Design the axle that carries and turns one drive wheel of a robotic mower. Distances in mm run outward from the mower's middle.

- Two bearings, bore 12 and inner rings 17.1 outside, lie at 171 to 179 and 190 to 198. The axle must stay put lengthwise; a standard 12 x 1 circlip may be used.
- A coupler drives it from inside. Its tang is 5.95 wide and 17 long and reaches from 163.7 to 168.2.
- A seal's lip runs on it between 200 and 207.
- The wheel has a 12.2 bore from 209 to 236 and a pocket for a 5 mm cross pin at 217. It comes off outward, and an M5 x 12 screw through 4 mm of wall and washer holds it.
- Load: 8 N m, and a shock of 420 N across it at 227.
- Wet grass and fertiliser; 40,000 a year.

Its outer end lives in wet grass and a seal runs on it, so it must not rust: stainless steel 303, which also turns well. One chucking makes it, and a cut for the coupler and a cross hole finish it.

The inner end is a head 17 mm across. It bears on the first bearing's inner ring, and the slot across it, 6.1 wide and 4.5 deep, takes the coupler. A circlip outside the second bearing closes the stack.

That circlip's groove, 11.5 mm across, takes the largest bending moment outside the bearings. The shock acts 29 mm outside it: 12.2 N m, or 82 MPa. The torque adds 27 MPa of shear, and together they make about 94, well under the steel's yield.

The M5 thread is 10 deep for a screw that enters 8. Its drilled hole ends about 2 mm short of the pin's hole, so the two don't meet. The end is tapered by 0.8 over 2 mm, which leads the wheel on.

CAD program (CadQuery, mm):

```python
"""Axle."""

import math
import cadquery as cq

WALL = 3
TYRE_X = 203
DISH_Z = 36
AXLE_D = 12
DRIVE_PIN_D = 5
TANG_W = 6
TANG_END = 168
INNER_BEARING = 171
OUTER_BEARING = 190
AXLE_HEAD_D, AXLE_START, AXLE_END, DRIVE_PIN_X = 17, 164, TYRE_X + DISH_Z - WALL, 217
B6001 = (12, 17.1, 28, 8)


def tan(degrees):
    return math.tan(math.radians(degrees))


def turned(*points):
    """A profile of (r, z) revolved about z."""
    return cq.Workplane("XZ").polyline(points).close().revolve(360, (0, 0), (0, 1))


CIRCLIP_GROOVE = (11.5, 1.1)  # DIN 471, 12 x 1
AXLE_THREAD, AXLE_DRILL, AXLE_CENTRE, AXLE_LEAD = 10, (4.2, 13.5), 5.8, (0.8, 2)

r, head, clip = AXLE_D / 2, AXLE_HEAD_D / 2, OUTER_BEARING + B6001[3]
groove, wide = CIRCLIP_GROOVE
tap_r, tap_deep = AXLE_DRILL[0] / 2, AXLE_END - AXLE_DRILL[1]

axle = turned(
    (0, AXLE_START), (head - 0.5, AXLE_START), (head, AXLE_START + 0.5), (head, INNER_BEARING),
    (groove / 2, INNER_BEARING), (groove / 2, INNER_BEARING + wide), (r, INNER_BEARING + wide),
    (r, clip), (groove / 2, clip), (groove / 2, clip + wide), (r, clip + wide),
    (r, AXLE_END - AXLE_LEAD[1]), (r - AXLE_LEAD[0], AXLE_END),
    (AXLE_CENTRE / 2, AXLE_END), (2.5, AXLE_END - (AXLE_CENTRE / 2 - 2.5) / tan(30)),
    (2.5, AXLE_END - AXLE_THREAD), (tap_r, AXLE_END - AXLE_THREAD),
    (tap_r, tap_deep), (0, tap_deep - tap_r / tan(70)),
)
tang_slot = cq.Workplane("XY", origin=(0, 0, AXLE_START - 1)).box(
    TANG_W + 0.1, AXLE_HEAD_D + 2, TANG_END + 0.5 - (AXLE_START - 1), centered=(True, True, False)
)
drive_pin = (
    cq.Workplane("YZ", origin=(0, 0, DRIVE_PIN_X))
    .circle(DRIVE_PIN_D / 2)
    .extrude(AXLE_D, both=True)
)

result = axle.cut(tang_slot).cut(drive_pin)
```
